Design the forearm of a palletizing robot, 200 a year. From its elbow axis, a push rod drives it 355 mm behind and the wrist hangs 830 mm ahead, all in one line. The elbow pin is 50 mm thick and the arm's fork leaves 104 mm of width; the wrist pin is 35 mm, with 84 mm of width. The rod's eye, 84 mm wide, pivots between two taper roller bearings 62 mm outside and 18 mm wide. The drive turns the forearm with up to 3.9 kN m. Cables arrive in a 42 mm conduit on the far side, just ahead of the elbow, and leave near the wrist. The wrist's upright motor, 90 mm square, stands 150 mm ahead of the wrist pin and reaches 160 mm above it; the forearm must clear it when pointing 115 degrees down, and 4.5 degrees further, when the crank that drives the rod has run into its stop and squeezed the pad. Under the tail, a stop pad 25 mm thick must meet the lower arm's back, 195 mm down that arm from the elbow and 55 mm off its centre line, when tail and arm close to 22.5 degrees. A clamp for the motor's leads stands on the far side, 722 mm ahead.

The elbow pin and the cables want the same place, so the beam arches: its top rises to 193 mm above the elbow axis, and the hollow passes over the pin's boss. The cables enter by a port 150 mm ahead and run inside to a covered window near the wrist.

It is a cored A356 sand casting with 9 mm walls, heat treated to T6, because its weight hangs on the shoulder. Width falls from 98 mm at the elbow to 78 at the tip. The tail is a fork with a 90 mm slot for the rod's eye.

Two 90 x 50 mm core holes open the underside. At the first, 230 mm out, the peak moment is 3.9 × 600 / 830 = 2.8 kN m, about 30 MPa. A trough in the top near the wrist takes the motor's head when the forearm points down and back.

The model, in build123d:

```python
"""Forearm, lying on its side: the origin is the middle of the elbow axis, x runs ahead to the wrist, y up, z along the pins toward the near side."""

import math
from collections import namedtuple
from functools import cache
from build123d import *

def polar(radius, angle, about=(0, 0)):
    return (about[0] + radius * math.cos(math.radians(angle)), about[1] + radius * math.sin(math.radians(angle)))


def circle_of(across, count, start=0, about=(0, 0)):
    return [polar(across / 2, start + 360 * k / count, about) for k in range(count)]


FOREARM = 830
CRANK = 355  # also the forearm's tail
TOOL_AHEAD, TOOL_DROP = 150, 170  # the flange's face from the wrist pin
DRAFT, BLEND = 1.2, 2.5
LEAD_IN = 0.8
SEAT_TIGHT = 0.04
PITCH = {3: 0.5, 4: 0.7, 5: 0.8, 6: 1, 8: 1.25, 10: 1.5, 12: 1.75, 16: 2}
TAP_DRILL = {3: 2.5, 4: 3.3, 5: 4.2, 6: 5, 8: 6.8, 10: 8.5, 12: 10.2, 16: 14}
DRILL_POINT = 140
Pivot = namedtuple("Pivot", "bearing bore od wide cup shoulder abut rib seal eye cap cap_t circle screw screw_l count bolt bolt_l washer washer_t spigot")
MAIN = Pivot("32007", 35, 62, 18, 14, shoulder=41, abut=55, rib=8, seal=(45, 68, 8), eye=47, cap=90, cap_t=9, circle=76, screw=5, screw_l=16, count=6, bolt=12, bolt_l=110, washer=41, washer_t=8, spigot=22)
HEAVY = Pivot("32010", 50, 80, 20, 15.5, shoulder=57, abut=72, rib=0, seal=(60, 85, 8), eye=59, cap=112, cap_t=10, circle=96, screw=6, screw_l=16, count=6, bolt=12, bolt_l=0, washer=0, washer_t=0, spigot=0)
GAP = 3  # between the faces of two links
CAP_SPIGOT = 3
FORK_RING = 12
FORK_CENTRE, ELBOW_CENTRE = 42, 52  # half widths of the links between the forks' cheeks


def fork_face(p, centre):
    return centre + FORK_RING + p.wide + CAP_SPIGOT


FORK_FACE = fork_face(MAIN, FORK_CENTRE)
Servo = namedtuple("Servo", "frame corner flange body cap cap_l pilot pilot_l circle screw shaft shaft_l collar key_l end_screw plug")
SMALL = Servo(frame=90, corner=44, flange=10, body=144, cap=64, cap_l=30, pilot=80, pilot_l=3, circle=100, screw=6, shaft=16, shaft_l=35, collar=5, key_l=20, end_screw=5, plug=18)
SPOT = 1.5
CRANK_RANGE = (65, 195)
OVERRUN = 1.5
OPENING = (28, 156)  # between arm and crank
STOP_PAD = (40, 44)
STOP_PAD_T = 25
PAD_STROKE = 3  # degrees: the crank's pad gives 7 mm as it takes an overrun at full speed
OPEN_PAD = (195, 55, 26)
OPEN_BOSS = (48, 16)
CONDUIT_HOLE = 40
FOREARM_ROWS = [(-CRANK, -40, 42, 72), (-300, -44, 78, 72), (-240, -12, 122, 68), (-175, 16, 160, 56), (-110, 8, 184, 50), (-50, -20, 192, 49), (0, -36, 193, 49), (50, -20, 192, 49),
                (110, 22, 189, 49), (170, 44, 182, 49), (260, 37, 168, 49), (440, -4, 125, 46), (560, -29, 91, 43), (675, -51, 59, 40), (750, -51, 46, 39), (FOREARM, -39, 39, 39)]
FOREARM_EDGE, FOREARM_WALL, FOREARM_ROOM_END = 12, 9, 790
ELBOW_HUMP = [(-76, -40), (76, -40), (0, 92, 46)]  # the metal round the elbow pin, inside the forearm
ELBOW_HUB, TIP, TAIL_SLOT = 60, 44, 86
CORE_HOLES, CORE_HOLE = (230, 480), (90, 50, 20)  # in the underside
CONDUIT_PORT, PORT_PAD, PORT_FACE, PORT_SCREWS, CONDUIT_LEAVES = (150, 120), 78, 62, 60, 175  # on the far side
COVER_AT = (590, 20)
COVER = (140, 68)
COVER_ANGLE = -13
COVER_FACE = 50
COVER_WINDOW = (112, 44)
COVER_SCREWS = [(x, y) for x in (-63, 63) for y in (-24, 24)]
TROUGH_ROOM, PLUG_NOTCH = 3.5, ((50, 60), 15, (632, 78))  # round the motor, with the crank's pad squeezed by its whole stroke; size, radius and middle
FLANGE_T = 28
WRIST_FACE = FLANGE_T - TOOL_DROP
CUP_FACE = 128
Clamp = namedtuple("Clamp", "at heading side lift")
FOREARM_CLAMP = Clamp((722, 6), -25, FOREARM_ROWS[-1][3], 50)
CLAMP_SCREWS = [(0, -13.5), (0, 13.5)]
CLAMP_SPOT = 12


def outline(*corners):
    """A face through corners (x, y) or (x, y, radius)."""
    face = Face(Wire.make_polygon([c[:2] for c in corners]))
    for x, y, radius in (c for c in corners if len(c) > 2):
        face = face.fillet_2d(radius, [face.vertices().sort_by_distance((x, y, 0))[0]])
    return face if face.normal_at().Z > 0 else -face


def tile(size, radius, at=(0, 0), angle=0):
    return Pos(*at) * Rot(0, 0, angle) * outline(*[(i * size[0] / 2, j * size[1] / 2, radius) for i, j in ((-1, -1), (1, -1), (1, 1), (-1, 1))])


def turned(*corners):
    """The solid that corners (r, z) or (r, z, radius) sweep about z."""
    return Solid.revolve(Plane.XZ * outline(*corners), 360, Axis.Z)


def rod(d, low, high, at=(0, 0)):
    return Solid.make_cylinder(d / 2, high - low, Plane((*at, low)))


def prism(face, low, high):
    return Solid.extrude(Pos(0, 0, low) * face, (0, 0, high - low))


def drafted(face, high, edge=0):
    """A face drawn up from z = 0 with draft, its top edges rounded."""
    with BuildPart() as half:
        extrude(face, high, taper=DRAFT)
        if edge:
            fillet(half.edges().group_by(Axis.Z)[-1], edge)
    return half.part


def disc(radius, at=(0, 0)):
    return Pos(*at) * Face(Wire.make_circle(radius))


def boss(at, radius, low, mid, high, edge=0):
    """A round cast boss with draft to both sides of its parting."""
    slope, rounded = math.tan(math.radians(DRAFT)), (edge,) if edge else ()
    return Pos(*at) * turned((0, low), (radius - slope * (mid - low), low, *rounded), (radius, mid), (radius - slope * (high - mid), high, *rounded), (0, high))


def resampled(rows, count):
    """Rows at even steps, on curves that pass through the given ones and never overshoot them."""
    rates = [[(v - u) / (b[0] - a[0]) for u, v in zip(a, b)] for a, b in zip(rows, rows[1:])]
    slopes = [rates[0], *([2 * p * q / (p + q) if p * q > 0 else 0 for p, q in zip(a, b)] for a, b in zip(rates, rates[1:])), rates[-1]]
    out = []
    for i in range(count):
        x = rows[0][0] + (rows[-1][0] - rows[0][0]) * i / (count - 1)
        k = min(max(j for j, r in enumerate(rows) if r[0] <= x + 1e-9), len(rows) - 2)
        h = rows[k + 1][0] - rows[k][0]
        t = (x - rows[k][0]) / h
        out.append([(1 + 2 * t) * (1 - t) ** 2 * a + t * (1 - t) ** 2 * h * p + t * t * (3 - 2 * t) * b + t * t * (t - 1) * h * q for a, b, p, q in zip(rows[k], rows[k + 1], slopes[k], slopes[k + 1])])
    return out


def beam(rows, edge):
    """A cast box beam through rows (x, y0, y1, z0, z1), parted at z = 0."""
    slope, sections = 1.4 * math.tan(math.radians(DRAFT)), []
    for x, y0, y1, z0, z1 in rows:
        face = outline((y0, 0), (y0 - slope * z0, z0, edge), (y1 + slope * z0, z0, edge), (y1, 0), (y1 - slope * z1, z1, edge), (y0 + slope * z1, z1, edge))
        sections.append(Plane.YZ.offset(x) * face.outer_wire())
    return Solid.make_loft(sections)


def inside_of(rows, wall):
    """The rows of a beam's hollow."""
    out = []
    for before, (x, y0, y1, z0, z1), after in zip(rows[:1] + rows, rows, rows[1:] + rows[-1:]):
        lean = [math.hypot(1, (after[i] - before[i]) / (after[0] - before[0])) for i in (1, 2)]
        out.append((x, y0 + wall * lean[0], y1 - wall * lean[1], z0 + wall, z1 - wall))
    return out


def steps(start, *lengths, edge=0.5, hollow=False):
    """Corners (r, z) of a shaft, or of a bore, that runs up from start through lengths (d, end); its proud edges are chamfered."""
    sharp, z, way = [], start, -1 if hollow else 1
    for d, end in lengths:
        sharp += [(d / 2, z), (d / 2, end)]
        z = end
    corners = []
    for k, (r, z) in enumerate(sharp):
        beside = k + 1 if k % 2 else k - 1
        if 0 <= beside < len(sharp) and way * (r - sharp[beside][0]) < 0:
            corners.append((r, z))
        else:
            pair = [(r - way * edge, z), (r, z + (-edge if k % 2 else edge))]
            corners += pair[::-1] if k % 2 else pair
    return corners


def spun(corners):
    return turned((0, corners[0][1]), *corners, (0, corners[-1][1]))


def blind(d, depth, floor):
    """Corners of a flat-floored bore that opens at the height depth + floor."""
    return [(d / 2, floor), (d / 2, floor + depth - LEAD_IN), (d / 2 + LEAD_IN, floor + depth)]


def drill_depth(m, depth):
    return depth + math.ceil(2 * PITCH[m])


def drilled(d, depth, tip=DRILL_POINT):
    return turned((0, 0), (d / 2, 0), (d / 2, -depth), (0, -depth - d / 2 / math.tan(math.radians(tip / 2))))


@cache
def tapped(m, depth):
    """A blind tapped hole down from z = 0."""
    return drilled(TAP_DRILL[m], drill_depth(m, depth)) + rod(m, -depth, 0)


def pattern(tool, points=((0, 0),), z=0, on=Location()):
    return [on * Pos(x, y, z) * tool for x, y in points]


def blend(casting, shapes, radius=BLEND, only=lambda edge: True):
    """Adds bosses, pads or walls to the casting in hand, with a fillet where they meet it."""
    add(shapes)
    fillet(casting.edges(Select.NEW).filter_by(only), radius)


FLIP = Rot(180, 0, 0)
NEAR = Rot(90, 0, 0)  # turns a tool's z down, toward the underside
UPRIGHT = Rot(-90, 0, 0)  # stands z up again, inside a link


def cap_holes(p):
    return circle_of(p.circle, p.count, 180 / p.count)


def cap_thread(p):
    return p.screw_l - 1


@cache
def fork_seat(p, face):
    """One bore in line through both cheeks, with each seal's counterbore on the inside and the holes of both caps."""
    (_, seal, seal_t), inside = p.seal, face - CAP_SPIGOT - p.wide - FORK_RING + GAP
    with BuildPart() as seat:
        add(spun(steps(-face, (p.od - SEAT_TIGHT, face), edge=LEAD_IN, hollow=True)))
        add([side * spun(blind(seal, seal_t, -inside - seal_t)) for side in (Location(), FLIP)])
        add([side * Pos(x, y, face) * tapped(p.screw, cap_thread(p)) for side in (Location(), FLIP) for x, y in cap_holes(p)])
    return seat.part


def pin_bore(p, half):
    return spun(steps(-half, (p.bore, half), edge=LEAD_IN, hollow=True))


PAD_THREAD = 10


def fork_slot(face, half):
    with BuildPart() as slot:
        add(prism(face, -half, half))
        fillet(slot.edges().group_by(Axis.Z)[0] + slot.edges().group_by(Axis.Z)[-1], 8)
    return slot.part


def forearm_rows():
    return resampled([(x, y0, y1, -half, half) for x, y0, y1, half in FOREARM_ROWS], 30)


ON_COVER = Pos(*COVER_AT, -COVER_FACE) * Rot(0, 0, COVER_ANGLE) * FLIP
ON_PORT = Pos(*CONDUIT_PORT, -PORT_FACE) * FLIP
OPENED = Rot(0, 0, 180 - OPENING[1] - OVERRUN) * Pos(-OPEN_PAD[0], OPEN_PAD[1] + STOP_PAD_T)  # the seat under the tail, on the parting
OPEN_SEAT = OPENED * Rot(90 - DRAFT, 0, 0) * Pos(0, OPEN_PAD[2]) * Rot(0, 0, 90)
ON_TOOL = Pos(TOOL_AHEAD, 0) * UPRIGHT  # in the wrist frame: z up along the flange's axis, from the wrist pin's height
FOREARM_HUBS = [(-CRANK, MAIN.eye, FORK_FACE), (0, ELBOW_HUB, ELBOW_CENTRE), (FOREARM, TIP, FORK_CENTRE)]


def servo_section(s, room=0):
    """A servo's body: a square with cut corners."""
    half = s.frame / 2 + room
    flat = (s.corner + room) * math.sqrt(2) - half
    return outline(*[(i * x, j * y, 6 + room) for i, j in ((1, 1), (-1, 1), (-1, -1), (1, -1)) for x, y in (((half, flat), (flat, half)) if i == j else ((flat, half), (half, flat)))])


def clamp_seat(clamp):
    """The spot faces under a clamp's standoffs; the leads run along x."""
    return Pos(*clamp.at, SPOT - clamp.side) * Rot(0, 0, clamp.heading) * FLIP


def trough(wall=0):
    """About the wrist motor, where it stands when the crank has run into its stop."""
    (size, radius, at), room, top = PLUG_NOTCH, TROUGH_ROOM + wall, SMALL.body + SMALL.cap_l
    motor, cap = Pos(FOREARM, 0) * Rot(0, 0, 180 - CRANK_RANGE[0] + OVERRUN + PAD_STROKE) * ON_TOOL * Pos(0, 0, WRIST_FACE + CUP_FACE + room), SMALL.cap / 2 + 2 + room
    with BuildPart() as head:
        add(prism(servo_section(SMALL, room), SMALL.body / 3, SMALL.body))
        fillet(head.edges().group_by(Axis.Z)[-1], 6)
        add(turned((0, SMALL.body), (cap, SMALL.body), (cap, top, 9), (0, top)))
    with BuildPart() as hollow:
        add([motor * head.part, prism(tile([side + 2 * wall for side in size], radius + wall, at), -COVER_FACE - 10, 0)])
    return hollow.part


@cache
def forearm_room():
    """The forearm's hollow, which passes over the elbow hub and under the trough."""
    ends = [disc(TAIL_SLOT + FOREARM_WALL + 3, (-CRANK, 0)), outline(*ELBOW_HUMP), tile((120, 120), 1, (FOREARM_ROOM_END + 60, 0))]
    return beam(inside_of(forearm_rows(), FOREARM_WALL), 6) - [trough(FOREARM_WALL), *(prism(face, -FORK_FACE, FORK_FACE) for face in ends)]


def forearm_windows(reach=1):
    """Core holes in the underside, the conduit's port and the window under the cover, which spares the trough's wall; reach carries them on into the sand."""
    underside = [min(forearm_rows(), key=lambda row: abs(row[0] - x))[1] for x in CORE_HOLES]
    holes = [Pos(x, y + 35) * NEAR * prism(tile(CORE_HOLE[:2], CORE_HOLE[2]), 0, 60 + reach) for x, y in zip(CORE_HOLES, underside)]
    return [*holes, ON_PORT * rod(CONDUIT_HOLE, -45, reach), ON_COVER * prism(tile(COVER_WINDOW, 12), -20, reach) - trough(FOREARM_WALL)]


def forearm_body(stock=0):
    with BuildPart() as arm:
        add(beam(forearm_rows(), FOREARM_EDGE))
        hubs = [boss((x, 0), radius, -half - stock, 0, half + stock) for x, radius, half in FOREARM_HUBS]
        port_pad = ON_PORT * Pos(0, 0, -30) * drafted(tile((PORT_PAD, PORT_PAD), 10, angle=-CONDUIT_LEAVES), 30 + stock)
        cover_pad = ON_COVER * Pos(0, 0, -18) * drafted(tile(COVER, 8), 18 + stock)
        blend(arm, [*hubs, port_pad, cover_pad])
        add(OPENED * drafted(tile(OPEN_BOSS, 1, (0, OPEN_BOSS[1] / 2)), OPEN_PAD[2] + STOP_PAD[0] / 2 + 1))
    return arm.part


def tail_slot():
    return fork_slot(disc(TAIL_SLOT, (-CRANK, 0)), FORK_CENTRE + GAP)


PORT_HOLES = circle_of(PORT_SCREWS * math.sqrt(2), 4, 45 - CONDUIT_LEAVES)

with BuildPart() as arm:
    add(forearm_body())
    add([forearm_room(), *forearm_windows(), tail_slot(), trough()], mode=Mode.SUBTRACT)
    bores = [Pos(-CRANK, 0) * fork_seat(MAIN, FORK_FACE), pin_bore(HEAVY, ELBOW_CENTRE), Pos(FOREARM, 0) * pin_bore(MAIN, FORK_CENTRE)]
    threads = pattern(tapped(5, 11), PORT_HOLES, on=ON_PORT) + pattern(tapped(5, 11), COVER_SCREWS, on=ON_COVER) + [OPEN_SEAT * tapped(6, PAD_THREAD)]
    threads += pattern(rod(5, -FOREARM_WALL, 0) + rod(CLAMP_SPOT, 0, SPOT + 1), CLAMP_SCREWS, on=clamp_seat(FOREARM_CLAMP))
    add(bores + threads, mode=Mode.SUBTRACT)

result = arm.part
```
